I need the bracket that reaches out from our vehicle's steel hull to carry the body shell, a foot of the payload rail and one end of a side guard. Sizes are from the centreline (y) and the ground (z). The hull's side wall is at y 70, from z 123 to 233; above that a rim and a lid stick out to y 94, up to z 241, and the lid must lift off. The shell's underside is at z 323 as far as y 90, then falls outward at 14°. The shell and the foot share one M6 screw at y 115, square to that slope and 14 mm from the bracket's plane, toward the vehicle's middle. The guard takes two M6 at y 172, z 243 and 285. The tyre starts at y 220. The foot brings 110 N standing and 330 N at a 3 g shock. It gets hosed down. Sixty a year, half without the foot.

The loads are small, but three neighbours meet here in different planes. One laser-cut plate of 3 mm S235 with a single folded tab serves all of them, and it welds straight to the steel hull.

The plate stands upright on 88 mm of hull wall, from z 140 to 228. It stops 5 mm below the rim, and its upper part starts at y 97, so the lid at y 94 lifts past. The lower edge runs up at a slant to y 186, which leaves 34 mm to the tyre.

The tab is folded over at the shell's 14°, 54 mm wide, with a hole for a pressed-in M6 nut. At 330 N, 14 mm from the plate, it bends with 330 × 14 / (54 × 3.04² / 6) = 56 MPa, against a yield of 235. Two more nut holes take the guard. A 44 mm hole saves weight. The part is tumbled before welding and coated with the frame.

The model, in build123d:

```python
"""Outrigger A."""

import math
from build123d import *

FRAME_T = 3.04
HULL_Y = 70
OUTRIGGER_Y = 186
OUTRIGGER_Z = (140, 228)
TAB_FROM, TAB_TO, TAB_L, TAB_SCREW, TAB_HOLE = 12, 66, 20, 26, 11  # tabs under the shell: along its shoulder, and out from the bend
SHELL_T = 1.9
SHELL_Z = 325
SHELL_FLAT = 90
SHOULDER = (14, 113)
LUG_HOLE = 21
GUARD_END = (172, 264)
CLINCH = {4: (5.4, 7.9, 2), 5: (6.4, 8.7, 2), 6: (8.7, 11, 4)}  # shank, body, height
SIDES = (-1, 1)


def sin(angle):
    return math.sin(math.radians(angle))


def cos(angle):
    return math.cos(math.radians(angle))


def outline(points):
    """A sketch through points; a third number rounds that corner."""
    area = sum(a[0] * b[1] - b[0] * a[1] for a, b in zip(points, [*points[1:], points[0]]))
    with BuildSketch(mode=Mode.PRIVATE) as flat:
        Polygon(*[p[:2] for p in points[:: 1 if area > 0 else -1]], align=None)
        for x, y, radius in [p for p in points if len(p) == 3]:
            fillet(flat.vertices().sort_by_distance((x, y, 0))[0], radius)
    return flat.sketch.faces()[0]


def slab(plane, points, thick, mode=Mode.ADD):
    """Extrudes an outline from a plane."""
    extrude(plane * outline(points), amount=abs(thick), dir=plane.z_dir * math.copysign(1, thick), mode=mode)


def drill(plane, spots, d, depth, point=False):
    """Holes into the face that the plane lies on."""
    tip = d / 2 / math.tan(math.radians(59)) if point else 0
    tool = Solid.revolve(Plane.XZ * outline([(0, 0), (d / 2, 0), (d / 2, -depth), (0, -depth - tip)]), 360, Axis.Z)
    add([plane.location * Pos(*spot) * tool for spot in spots], mode=Mode.SUBTRACT)


def bent(plane, a, b, angle, t, r):
    """The plane of a flange on the edge a to b of a sheet that lies on the plane, to the edge's right; its y runs out from the bend."""
    edge = Plane(plane.from_local_coords(a), x_dir=plane.from_local_coords(b) - plane.from_local_coords(a), z_dir=plane.z_dir)
    centre = t + r if angle > 0 else -r
    return Plane(edge.location * Pos(0, 0, centre) * Rot(angle, 0, 0) * Pos(0, 0, -centre))


def facet(plane, points, t, broken=0):
    """One flat of a sheet that is folded along the plane's x. Its free edges, which run across the folds, may be broken."""
    with BuildPart(mode=Mode.PRIVATE) as flat:
        slab(top(0), points, t)
        if broken:
            chamfer([edge for edge in flat.edges() if abs((edge @ 1 - edge @ 0).Y) > 0.01], broken)
    add(plane.location * flat.part)


def flange(plane, a, b, angle, points, t, r, broken=0):
    """Bends that flange: points is its outline, from (0, 0) round to the far end of the bend."""
    start, end = plane.from_local_coords(a), plane.from_local_coords(b)
    along = (end - start).normalized() * math.copysign(1, angle)
    cut = Face(Wire.make_polygon([start, end, end + plane.z_dir * t, start + plane.z_dir * t]))
    add(Solid.revolve(cut, abs(angle), Axis(start + plane.z_dir * (t + r if angle > 0 else -r), along)))
    face = bent(plane, a, b, angle, t, r)
    facet(face, [(0, 0), *points, ((end - start).length, 0)], t, broken)
    return face


def top(z):
    return Plane.XY.offset(z)


def end(x):
    """The face at x that looks to +x: sketch x is y, sketch y is z."""
    return Plane.YZ.offset(x)


def shoulder(along, above=0):
    """y and z of a point on the shell's shoulder, from its crease down the slope."""
    return SHELL_FLAT + along * cos(SHOULDER[0]) + above * sin(SHOULDER[0]), SHELL_Z - along * sin(SHOULDER[0]) + above * cos(SHOULDER[0])


def under_shell(y):
    return SHELL_Z - SHELL_T / cos(SHOULDER[0]) - max(abs(y) - SHELL_FLAT, 0) * math.tan(math.radians(SHOULDER[0]))


def add_tab(plane, hand):
    """The tab of a frame plate that carries the shell's shoulder and a rail foot."""
    drop = -SHELL_T - 2 * FRAME_T
    a, b = [(hand * y, z) for y, z in (shoulder(TAB_FROM, drop), shoulder(TAB_TO, drop))][::hand]
    width = TAB_TO - TAB_FROM
    tab = flange(plane, a, b, -90, [(0, TAB_L, 3), (width, TAB_L, 3)], FRAME_T, FRAME_T)
    drill(tab.offset(FRAME_T), [(TAB_SCREW - TAB_FROM if hand > 0 else TAB_TO - TAB_SCREW, TAB_HOLE)], CLINCH[6][0], FRAME_T)


def tab_edge():
    """The sloping top edge of a frame plate, from outside in, where its tab springs."""
    return [shoulder(along, -SHELL_T - 2 * FRAME_T) for along in (TAB_TO + 4, TAB_FROM - 3)]


hand = 1

outer, inner = tab_edge()
low, high = OUTRIGGER_Z
points = [(HULL_Y, low), (HULL_Y + 20, low, 10), (OUTRIGGER_Y, high, 10), (OUTRIGGER_Y, under_shell(OUTRIGGER_Y) - 3, 3), outer, inner, (inner[0], high, 4), (HULL_Y, high)]
with BuildPart() as plate:
    slab(end(0), [(hand * p[0], *p[1:]) for p in points], FRAME_T)
    add_tab(end(0), hand)
    drill(end(FRAME_T), [(hand * GUARD_END[0], GUARD_END[1] + k * LUG_HOLE) for k in SIDES], CLINCH[6][0], FRAME_T)
    drill(end(FRAME_T), [(hand * (HULL_Y + OUTRIGGER_Y) / 2, high + 15)], 44, FRAME_T)  # lightening hole

result = plate.part
```
